Design the front and both sides of a terminal box that rides on a robot's carriage among metal powder. Measure from the box's front face, its middle and the deck it stands on. A second sheet, 290 mm wide, forms back and top: the back's inner face is 238.5 mm behind the front, the top's underside 438.5 mm up, and the bend between them has a 1.5 mm inside radius. A gasketed door of 276 × 396 mm is centred 234 mm up. Its gasket has an opening of 228 × 348 mm with 8 mm corners. Ten M5 door screws sit at 126 mm to each side, at 62 and 186 mm above and below the door's centre, and on the middle line at 186 mm above and below. Their nuts, weld nuts DIN 929 of 10 mm across, are welded on behind the front. The carriage brakes at 5 m/s². 200 a year.

Front and sides are one U of 1.5 mm DC01, laser-cut flat and bent twice. That leaves no seam at the front corners, and the rear and upper edges meet the back and top sheet, where they can be welded shut. Loads are small, so the sheet only has to stay flat under the door's gasket.

The outside is 290 mm wide to match the other sheet. The sides run 238.5 mm back and 438.5 mm up, so they butt against its inner faces. Its bend would foul their upper rear corners, so I notch each by 3 mm and close the gap with weld.

The doorway repeats the gasket's opening, 228 × 348 mm. That leaves a frame 31 mm wide at each side. The screw holes lie 12 mm outside the opening, so a 10 mm nut has room behind without reaching into it. All ten are 7 mm and no less, because the weld nut's centring collar is 7 mm across. That is 1.5 mm too big for the usual M5 clearance hole of 5.5 mm, in which the nut couldn't seat. All holes are cut in the flat, before bending. The box is painted after welding.

CAD program (build123d, mm):

```python
"""Junction box wrap."""

from collections import namedtuple
from build123d import *

def grid(xs, ys):
    return [(x, y) for x in xs for y in ys]


def row(pitch, count):
    return [pitch * (k - (count - 1) / 2) for k in range(count)]


def up(z=0, x=0, y=0):
    return Pos(x, y, z)


def right(y=0, x=0, z=0):
    return Plane((x, y, z), (1, 0, 0), (0, -1, 0)).location


def fore(x=0, y=0, z=0):
    return Plane((x, y, z), (0, 1, 0), (1, 0, 0)).location


Screws = namedtuple("Screws", "points m length grip")  # grip: from the head to the tapped face
CENTRE = [(0, 0)]
GASKET_GAP = 0.85
SHEET_T = 1.5
Enclosure = namedtuple("Enclosure", "x y width depth height")  # middle of its front edge
JUNCTION_BOX = Enclosure(450, -110, 290, 240, 440)
Door = namedtuple("Door", "z size window screws")
DOOR_T = 2
NUT_COLLAR = 7  # centres a weld nut DIN 929 M5 in its hole
JUNCTION_DOOR = Door(234, (276, 396), (228, 348), Screws(grid((-126, 126), row(124, 4)) + grid([0], (-186, 186)), 5, 10, DOOR_T + GASKET_GAP + SHEET_T))
CUT = Mode.SUBTRACT


def outline(points):
    """A polygon; a corner's third number is its radius."""
    if sum(a[0] * b[1] - a[1] * b[0] for a, b in zip(points, points[1:] + points[:1])) < 0:
        points = points[::-1]
    with BuildSketch() as sketch:
        Polygon(*[p[:2] for p in points], align=None)
        for p in points:
            if len(p) > 2:
                fillet(sketch.vertices().sort_by_distance((p[0], p[1], 0))[0], p[2])
    return sketch.sketch


def panel(width, height, radius=0, x=0, y=0):
    return outline([(x + i * width / 2, y + j * height / 2, *([radius] if radius else [])) for i, j in ((-1, -1), (1, -1), (1, 1), (-1, 1))])


def discs(d, points=CENTRE):
    with BuildSketch() as sketch:
        with Locations(*points):
            Circle(d / 2)
    return sketch.sketch


def pad(sketch, z0, z1, at=Pos(), mode=Mode.ADD):
    extrude(at * Pos(0, 0, min(z0, z1)) * sketch, abs(z1 - z0), dir=Plane(at).z_dir, mode=mode)


def drilled(at, points, d, depth):
    pad(discs(d, points), -depth, 0, at, CUT)


def folded(path, t):
    """The section of a sheet that lies to the left of path, bent at an inner radius of its thickness."""
    ways = [(Vector(b) - Vector(a)).normalized() for a, b in zip(path, path[1:])]
    near, far = [], []
    for p, a, b in zip(path, ways[:1] + ways, ways + ways[-1:]):
        q = Vector(p) + Vector(-a.Y - b.Y, a.X + b.X) * (t / (1 + a.dot(b)))
        turn = a.cross(b).Z
        radii = ([], []) if abs(turn) < 1e-6 else ([2 * t], [t]) if turn > 0 else ([t], [2 * t])
        near.append((*p, *radii[0]))
        far.append((q.X, q.Y, *radii[1]))
    return outline(near + far[::-1])


def wrap_path(box):
    """Sides and front of an enclosure, from above."""
    return [(-box.width / 2, box.depth - SHEET_T), (-box.width / 2, 0), (box.width / 2, 0), (box.width / 2, box.depth - SHEET_T)]


def enclosure_wrap(box):
    pad(folded(wrap_path(box), SHEET_T), 0, box.height - SHEET_T)
    pad(panel(4 * SHEET_T, 4 * SHEET_T), -box.width, box.width, fore(0, box.depth - SHEET_T, box.height - SHEET_T), CUT)  # clears the top's bend, and is welded shut


DOOR_FACE = right(z=JUNCTION_DOOR.z)
DOOR_CORNER = 8


def doorway(door, at=up(SHEET_T)):
    pad(panel(*door.window, DOOR_CORNER), -SHEET_T, 0, at, CUT)
    drilled(at, door.screws.points, NUT_COLLAR, SHEET_T)


with BuildPart() as wrap:
    enclosure_wrap(JUNCTION_BOX)
    doorway(JUNCTION_DOOR, DOOR_FACE)

result = wrap.part
```
